One jaw of a rail-gripping claw rides on this carriage. Take x outward from a pinion's axis, y across, and z from the craft's belly; the deck's face is at z 81. The carriage slides 6.5 mm outward on two 2 mm rods at y ±6, z 89.5.

A finger 15.8 mm wide turns through 100° about a pin at x 17, z 116, and needs a stop at both ends of its swing. The carriage drives the pinion (module 1, 18 teeth) at z 81.3 to 85.3. The near slider, a second carriage turned half round from this one, meshes with it too; drawn in, its inner face stands at x −21.5 and stops this one's rack. A link is screwed to its side at (31, 16, 95) and pushes with up to 39 N. On the deck a lug 7.6 mm wide, at x 37.2 to 41.2, holds a 4 mm magnet at z 88 that must keep the carriage in. A Hall sensor, 3.2 × 4 × 1.6 mm, sits at x 20.5, z 104.5. The finger pulls with up to 6 N upward and 6 N inward. Ten a year.

So many features at set places suit a PETG print, made upright, with the bores that matter reamed in line afterwards.

The pivot stands 26.5 mm above the rods, so tilt is the main worry. Two bosses lengthen the guide from 24 to 33 mm, with seats for a lined bush at each end of both bores. With 0.06 mm of play in the bushes the pivot moves 0.06/33 × 26.5 = 0.05 mm.

Two posts, 7.9 mm thick, stand 16.2 mm apart and leave the finger 0.2 mm on each side. Ridges on their inner faces stop it at both ends.

An open pocket lets the deck's lug stand inside the carriage through the whole stroke. The 4 mm wall behind it holds the second magnet, 0.3 mm from the lug's when drawn in. The rack is printed in one with the carriage, 4 mm high, with its pitch line 9 mm from the pinion's axis. The link's screw gets a heat-set insert.

The part in CadQuery (millimetres):

```python
"""Far slider. Drawn like the near slider, on the +x side; it is fitted turned half round."""

from math import cos, pi, radians, sin, tan
import cadquery as cq

M2_INSERT, M2_INSERT_L = 3, 3
LEAD_IN = 0.3
DECK_Z = 78
DECK_T = 3
DECK_TO = 40
DECK_TOP = DECK_Z + DECK_T
PLAY = 0.3
SLIDER_W = 32
SLIDER_IN = 21.5
FAR_END = 45.5
FAR_TOP = 99
BRIDGE_TOP = 105.5
ROD_Y = 6
ROD_Z = 89.5
SLEEVE_D = 3.5
BOSS_D = 6.5
BOSS_END = 54.5
POCKET = (26.5, 41.5)
CATCH_D = 4
CATCH_L = 4
CATCH_Z = 88
MODULE, PINION_TEETH, GEAR_W, BACKLASH = 1, 18, 4, 0.25
PITCH_R = MODULE * PINION_TEETH / 2
RACK_END = -SLIDER_IN  # each rack butts on the other slider when the claw is locked
RACK_BACK = 14
LINK_PIN = (-31, 95)
PIVOT_X, PIVOT_Z, HEAD_R, SHOULDER_R = 17, 116, 4, 3.5
PIVOT_HOLE = 3
SIDE_PLAY = 0.2
NECK_ANGLE, FINGER_SWING = 65, 100
ROOT_W = 15.8
ROOT_BACK = 4.5
HALL, HALL_X, HALL_SINK = (3.2, 4, 1.6), 20.5, 1  # flat TO-92 case


def polar(radius, angle, centre=(0, 0)):
    return centre[0] + radius * cos(radians(angle)), centre[1] + radius * sin(radians(angle))


def bores(body, plane, origin, points, d, depth):
    """Holes from the points inward, with a 45 degree lead-in or countersink."""
    return (
        body.copyWorkplane(cq.Workplane(plane, origin=origin))
        .pushPoints(points)
        .cskHole(d, d + 2 * LEAD_IN, 90, depth)
    )


def insert_holes(body, plane, origin, points, depth, d=M2_INSERT):
    """Seats for heat-set inserts, with room for the melt under them."""
    return bores(body, plane, origin, points, d, depth)


def slider(outline):
    """What both sliders share: the two finger posts, the finger's stops, the Hall sensor's seat and the rack. The outline is the slider's outer side."""
    floor, pivot, gap = DECK_TOP + PLAY, (PIVOT_X, PIVOT_Z), ROOT_W / 2 + SIDE_PLAY
    ridge = polar(ROOT_BACK / cos(radians(FINGER_SWING / 2)), NECK_ANGLE - 90 - FINGER_SWING / 2, pivot)
    pitch, flank = pi * MODULE, tan(radians(20)) * MODULE

    body = (
        cq.Workplane("XZ")
        .polyline([(SLIDER_IN, floor), *outline, (SLIDER_IN + 3, BRIDGE_TOP), (SLIDER_IN, BRIDGE_TOP)])
        .close()
        .extrude(SLIDER_W / 2, both=True)
    )

    shoulder = (SLIDER_IN + 3, -(gap + SLIDER_W / 2) / 2, PIVOT_Z + 1)
    post = (
        cq.Workplane("XZ", origin=(0, -gap, 0))
        .polyline([
            (SLIDER_IN, BRIDGE_TOP - 1),
            (SLIDER_IN + 3.5, BRIDGE_TOP - 1),
            (SLIDER_IN + 3, PIVOT_Z + 1),
            polar(HEAD_R, 65, pivot),
            polar(HEAD_R, 240, pivot),
            (SLIDER_IN - 1, PIVOT_Z - 6.5),
        ])
        .close()
        .extrude(SLIDER_W / 2 - gap)
        .edges(cq.selectors.NearestToPointSelector(shoulder))
        .fillet(SHOULDER_R)
    )
    head = (
        cq.Workplane("XZ", origin=(PIVOT_X, -gap, PIVOT_Z))
        .circle(HEAD_R)
        .extrude(SLIDER_W / 2 - gap)
    )
    stop = (
        cq.Workplane("XZ", origin=(0, -gap, 0))
        .polyline([
            ridge,
            polar(2, NECK_ANGLE + 180, ridge),
            (SLIDER_IN, BRIDGE_TOP - 1),
            (SLIDER_IN + 2.5, BRIDGE_TOP - 1),
            polar(4.5, NECK_ANGLE - FINGER_SWING, ridge),
        ])
        .close()
        .extrude(-2.2)
    )
    post = post.union(head)
    for piece in (post, stop):
        body = body.union(piece).union(piece.mirror("XZ"))

    seat, edge = BRIDGE_TOP - HALL_SINK, HALL_X - HALL[0] / 2
    body = body.union(
        cq.Workplane("XZ")
        .polyline([(SLIDER_IN, seat), (edge, seat), (edge, seat - 1), (SLIDER_IN, seat - 1 - SLIDER_IN + edge)])
        .close()
        .extrude(HALL[1] / 2, both=True)
    )
    body = body.cut(
        cq.Workplane("XY", origin=(SLIDER_IN, 0, seat))
        .box(DECK_TO - SLIDER_IN, HALL[1] + 0.2, HALL_SINK, centered=(False, True, False))
    )

    for plane, y in (("XZ", -SLIDER_W / 2), ("ZX", SLIDER_W / 2)):
        body = bores(body, plane, (PIVOT_X, y, PIVOT_Z), [(0, 0)], PIVOT_HOLE, SLIDER_W / 2)

    back = PITCH_R + 1.25 * MODULE
    half = (pitch - BACKLASH) / 4
    teeth = []
    for k in range(-4, 7):
        x = k * pitch
        teeth += [
            (x - half - 1.25 * flank, back),
            (x - half + flank, PITCH_R - MODULE),
            (x + half - flank, PITCH_R - MODULE),
            (x + half + 1.25 * flank, back),
        ]
    rack = (
        cq.Workplane("XY", origin=(0, 0, floor))
        .polyline([(RACK_END, RACK_BACK), (RACK_END, back), *teeth, (SLIDER_IN, back), (SLIDER_IN, RACK_BACK)])
        .close()
        .extrude(GEAR_W)
    )
    return body.union(rack)


floor = DECK_TOP + PLAY
part = slider([(FAR_END, floor), (FAR_END, FAR_TOP - 3), (FAR_END - 3, FAR_TOP), (SLIDER_IN + 8, FAR_TOP)])
part = part.cut(
    cq.Workplane("XY", origin=(POCKET[0], 0, floor))
    .box(POCKET[1] - POCKET[0], ROOT_W + 2, BRIDGE_TOP - floor, centered=(False, True, False))
)
part = part.union(
    cq.Workplane("YZ", origin=(FAR_END, 0, ROD_Z))
    .pushPoints([(-ROD_Y, 0), (ROD_Y, 0)])
    .circle(BOSS_D / 2)
    .extrude(BOSS_END - FAR_END)  # they lengthen its guide
)
rod_depth = (BOSS_END - SLIDER_IN) / 2
part = bores(part, "YZ", (BOSS_END, 0, ROD_Z), [(-ROD_Y, 0), (ROD_Y, 0)], SLEEVE_D, rod_depth)
part = bores(part, "ZY", (SLIDER_IN, 0, ROD_Z), [(0, -ROD_Y), (0, ROD_Y)], SLEEVE_D, rod_depth)
part = (
    part.copyWorkplane(cq.Workplane("YZ", origin=(FAR_END, 0, CATCH_Z)))
    .pushPoints([(0, 0)])
    .hole(CATCH_D + 0.1, CATCH_L)
)
part = insert_holes(part, "ZX", (-LINK_PIN[0], SLIDER_W / 2, LINK_PIN[1]), [(0, 0)], M2_INSERT_L + 1.5)

result = part
```
